- Base of a bench shaker: carries drive, orbiting table and electrics on four soft feet. 2,000 a year.
- Datum, in mm: motor axis, underside; x right, y rearward, z up.
- Feet: M5 at ±77/−135.5 and ±77/93.5.
- Motor plate: M4 at ±16/±36, z 26.5; its 50 mm motor hangs to z 1.5.
- Beside it, 32×86 weights at x ±45 orbit at 1.5 radius, to z 1.5.
- Leaf springs: 15×30 ends against x ±85 at y 69, z 15.5 to 45.5; M5, 16 apart.
- At z 15: supply and board, M3 at x ±47.6 and ±60, y −115.5±22.2; rear panel and earth, M4 at ±52/102 and ±64/88.5.
- Case columns, 17.5 mm, pass at ±82/−101 and ±52/66; a 14.5 mm pipe at 50/83.5.
- Room, side cables included: x ±100, y −166 to 118.
- Load: an estimated 1.5 N m couple at 2,000 rpm; sway at most 0.4 mm. It may weigh 5 kg.

Mass is wanted here, because it reduces the sway that the remaining couple causes. I sand-cast the base in iron: about 0.46 litres × 7.2 = 3.3 kg, within the 5 kg allowed. Aluminium of this shape would weigh only 1.2 kg.

The plate is 190 × 265 × 12 mm, with pads and two pillars cast on. One window takes the motor and both weights. Even where its draft makes it narrowest beside them, the weights keep 2.5 mm throughout the orbit.

Pads and the pillars' outer faces get 2 mm of stock or more and are milled in one set-up, so the motor's seat and the leaves' seats agree. Each leaf end stands on a milled ledge at z 15.5, which sets its height without measuring. The pillars are about 18 mm deep behind the leaf, enough for 16 mm blind holes.

Sides, pads, pillars and cast openings have 1.5 to 3° of draft. Four 11 mm holes take cable ties.

The part in build123d (millimetres):

```python
"""Chassis. The motor's axis stands at x 0, y 33.5 here, so y reads 33.5 more than in the brief; the underside is at z 0."""

import math
from build123d import *

BLOCK_Y, THROW = 32, 1.5
MOTOR_Y = BLOCK_Y + THROW
DRAIN = (50, 117)
DRAIN_D = 14.5
FEET = [(x, y) for x in (-77, 77) for y in (-102, 127)]
TOWER_D, TOWERS = 17.5, [(-82, -67.5, 118), (82, -67.5, 118), (-52, 99.5, 103), (52, 99.5, 103)]
CHASSIS_Z, CHASSIS_Y, CHASSIS_W, CHASSIS_L, CHASSIS_T = 18.5, 16.5, 190, 265, 12
LOW_PAD, MOTOR_PAD, PILLAR_W, PILLAR_H, CAST_STOCK = 15, 26.5, 22, 46.5, 2
TIE_X = 84
TIE_Y = (-10, 55)
TIE_HOLE = 11
SUPPLY_Y = -82
SUPPLY_PITCH = (95.25, 44.45)
BOARD_PITCH = (120, SUPPLY_PITCH[1])
REAR_SCREWS = [(-52, 135.5), (52, 135.5)]
EARTH = (-64, 122)
BOND = (64, 122)
MOTOR_D = 50
MOUNT_PITCH = (32, 72)
LEAF_Z = 49
LEAF_FREE = 126
LEAF_H = 30
BAR = 15
CLAMP_PITCH = 16
CLAMP_TAP = (13, 16)
CLAMP_AT = (LEAF_FREE + BAR) / 2
CROSS_L = 170
WEIGHT = (32, 86, 35)
WEIGHT_X = 45
WEIGHT_ROOM = THROW + 3
TAP_DRILL = {3: 2.5, 4: 3.3, 5: 4.2}
CUT = Mode.SUBTRACT


def tan(angle):
    return math.tan(math.radians(angle))


def level(z):
    return Plane.XY.offset(z)


def corners(pitch, y=0):
    return [(i * pitch[0] / 2, y + j * pitch[1] / 2) for i, j in ((-1, -1), (1, -1), (1, 1), (-1, 1))]


def rod(d, z0, z1, mode=Mode.ADD, draft=0):
    """A round boss or hole, d across at z0, that narrows toward z1."""
    radii = (d / 2, d / 2 - abs(z1 - z0) * tan(draft))
    with Locations((0, 0, (z0 + z1) / 2)):
        if draft:
            Cone(*radii[::1 if z1 > z0 else -1], abs(z1 - z0), mode=mode)
        else:
            Cylinder(d / 2, abs(z1 - z0), mode=mode)


def slab(w, l, z0, z1, x=0, y=0, mode=Mode.ADD):
    with Locations((x, y, (z0 + z1) / 2)):
        Box(w, l, abs(z1 - z0), mode=mode)


def pad(sketch, z0, z1, mode=Mode.ADD, draft=0):
    """The sketch, laid at z0 and extruded to z1, toward which it narrows."""
    shape = extrude(sketch, abs(z1 - z0), taper=draft, mode=Mode.PRIVATE)
    add(Pos(0, 0, z0) * (shape if z1 > z0 else shape.mirror(Plane.XY)), mode=mode)


def tapped(d, thread, depth):
    rod(d, -thread, 0, CUT)
    rod(TAP_DRILL[d], -depth, 0, CUT)


def rounded(w, l, r, x=0, y=0):
    with BuildSketch() as s, Locations((x, y)):
        RectangleRounded(w, l, r)
    return s.sketch


LOW_PADS = REAR_SCREWS + [EARTH, BOND]
SUPPLY_PADS = corners(((SUPPLY_PITCH[0] + BOARD_PITCH[0]) / 2, SUPPLY_PITCH[1]), SUPPLY_Y)
MOTOR_PADS = corners(MOUNT_PITCH, MOTOR_Y)
PADS = [(MOTOR_PAD, MOTOR_PADS), (LOW_PAD, SUPPLY_PADS + LOW_PADS)]
PAD_TAP = (9, 11.5)
PAD_HOLES = [(3, LOW_PAD, corners(SUPPLY_PITCH, SUPPLY_Y) + corners(BOARD_PITCH, SUPPLY_Y)), (4, MOTOR_PAD, MOTOR_PADS), (4, LOW_PAD, LOW_PADS)]


def drive_window():
    """Room for the motor, its leads and the orbiting counterweights."""
    with BuildSketch() as s:
        with Locations((0, MOTOR_Y)):
            Rectangle(2 * WEIGHT_X, MOTOR_D + 6)
            Rectangle(12, CLAMP_AT + 20, align=(Align.CENTER, Align.MAX))
            with GridLocations(2 * WEIGHT_X, 0, 2, 1):
                Rectangle(WEIGHT[0] + 2 * WEIGHT_ROOM, WEIGHT[1] + 2 * WEIGHT_ROOM)
        fillet(s.vertices(), 3)
    return s.sketch


def chassis_casting():
    """The chassis as it leaves the sand, with stock on pads and pillars."""
    with BuildPart() as p:
        pad(rounded(CHASSIS_W, CHASSIS_L, 20, y=CHASSIS_Y), 0, CHASSIS_T, draft=2)
        with Locations(LOW_PADS):
            rod(12, CHASSIS_T, LOW_PAD + CAST_STOCK, draft=3)
        with Locations(MOTOR_PADS):
            rod(15, CHASSIS_T, MOTOR_PAD + CAST_STOCK, draft=3)
        with Locations(SUPPLY_PADS):
            pad(rounded(22, 10, 4.5), CHASSIS_T, LOW_PAD + CAST_STOCK, draft=3)
        with Locations((0, BLOCK_Y + CLAMP_AT)), GridLocations(CROSS_L - PILLAR_W + 2 * (CAST_STOCK + 1), 0, 2, 1):
            pad(rounded(PILLAR_W, BAR + 1, 2), CHASSIS_T, PILLAR_H, draft=1.5)
        top = p.faces().filter_by(Plane.XY).sort_by(Axis.Z)[1]
        fillet([e for w in top.inner_wires() for e in w.edges()] + top.outer_wire().edges(), 3)
        with Locations([at[:2] for at in TOWERS]):
            rod(TOWER_D + 4, CHASSIS_T, 0, CUT, draft=2)
        for x, y, _ in TOWERS[:2]:  # the front holes are open to the edge
            pad(rounded(2 * TOWER_D, TOWER_D - 2, 3, x + math.copysign(TOWER_D, x), y), CHASSIS_T, 0, CUT, draft=2)
        pad(rounded(DRAIN_D + 4, 2 * DRAIN_D + 4, DRAIN_D / 2 + 1, DRAIN[0], DRAIN[1] - DRAIN_D / 2), LOW_PAD + CAST_STOCK, 0, CUT, draft=1.5)
        pad(drive_window(), CHASSIS_T + 3, 0, CUT, draft=2)
        with Locations([(x, y) for x in (-TIE_X, TIE_X) for y in TIE_Y]):
            rod(TIE_HOLE, CHASSIS_T, 0, CUT, draft=2)
    return p.part


with BuildPart() as p:
    add(chassis_casting())
    for height, places in PADS:
        with Locations(places):
            rod(24, height, PILLAR_H, CUT)
    for d, height, places in PAD_HOLES:
        with Locations(level(height)), Locations(places):
            tapped(d, *PAD_TAP)
    with Locations(FEET):
        rod(5, 0, CHASSIS_T, CUT)
    for side in (1, -1):
        with Locations(Pos(side * CROSS_L / 2, BLOCK_Y + CLAMP_AT, LEAF_Z - CHASSIS_Z)):
            slab(10, 2 * BAR, -LEAF_H / 2, LEAF_H, side * 5, mode=CUT)  # the leaf stands on this ledge
            with Locations(Rot(0, side * 90, 0)), GridLocations(CLAMP_PITCH, 0, 2, 1):
                tapped(5, *CLAMP_TAP)

result = p.part
```
